In a tilting stone lifter, a 60 mm square galvanised steel beam with 8 mm corners has to turn in two round bronze bushes, and this part makes the beam round at one of them. The greased bush has a 90 mm bore, is 47 mm long over its end faces and has a 108 mm flange at one end; at the other end a separate retaining flange, 106 mm across, is held to this part by four M6 screws on a 78 mm circle, opposite the middles of the beam's sides. It carries 9 kN across its axis and turns through 97 degrees at 15 degrees a second, and the beam must slide through it at assembly; 200 a year.

Turned from thick S355 tube, this sleeve is round outside and square inside. The outside is 89.7 mm, so it has 0.3 mm of play in the bush. The load is light: 9,000 N / (89.7 x 47 mm) is about 2 MPa.

The square hole is milled to 61.2 mm with 7.5 mm corners. Zinc on the beam takes some of the gap, and about 1 mm is left to slide through. At the corners, 4.7 mm of wall remains. The M6 threads therefore sit opposite the flat sides, where the wall is thickest, and go 16 mm deep.

One end has a solid collar, 106 mm across and 6 mm thick, which runs against the bush's flange. The other end stays plain, so that the part can be pushed in. The round portion is 47.4 mm long, which leaves 0.4 mm of end play once the retaining flange is on. A thin zinc plating keeps the fit.

CAD program (CadQuery, mm):

```python
"""Journal."""

import cadquery as cq

PITCH = {3: 0.5, 4: 0.7, 5: 0.8, 6: 1, 8: 1.25, 12: 1.75, 27: 2}
BEAM = 60
WINDOW, WINDOW_R = BEAM + 1.2, 7.5  # the square opening of all that rides on the beam: 1 mm of play is left after the zinc
RING_W = 44
BUSH_BORE = 90
BUSH_FLANGE_T = 2
BUSH_PROUD = 1
JOURNAL_D, END_FLOAT = BUSH_BORE - 0.3, 0.2
COVER_D, COVER_T, COVER_SCREW_R = 106, 6, 39
JOURNAL_END = -RING_W / 2 - BUSH_PROUD - END_FLOAT
JOURNAL_SHOULDER = RING_W / 2 + BUSH_FLANGE_T + END_FLOAT
JOURNAL_TAP = 16


def drill_depth(thread_depth, pitch):
    return thread_depth + 1.5 * pitch + 0.1


def blind_tap(d, pitch, depth):
    """The tapped blind holes that go up from the end of the journal."""
    places = cq.Workplane("XY", origin=(0, 0, JOURNAL_END)).polarArray(COVER_SCREW_R, 0, 360, 4)
    thread = places.circle(d / 2).extrude(depth)
    core = places.circle((d - pitch) / 2).extrude(drill_depth(depth, pitch))
    return thread.union(core)


def rounded(w, h, r, depth):
    return cq.Workplane("XY").rect(w, h).extrude(depth, both=True).edges("|Z").fillet(r)


def make_journal():
    r, f, top, c = JOURNAL_D / 2, COVER_D / 2, JOURNAL_SHOULDER + COVER_T, 0.5
    return (
        cq.Workplane("XZ")
        .polyline([
            (0, JOURNAL_END),
            (r - c, JOURNAL_END),
            (r, JOURNAL_END + c),
            (r, JOURNAL_SHOULDER),
            (f, JOURNAL_SHOULDER),
            (f, top - c),
            (f - c, top),
            (0, top),
        ])
        .close()
        .revolve(360, (0, 0, 0), (0, 1, 0))
        .cut(rounded(WINDOW, WINDOW, WINDOW_R, RING_W))
        .cut(blind_tap(6, PITCH[6], JOURNAL_TAP))
    )


result = make_journal()
```
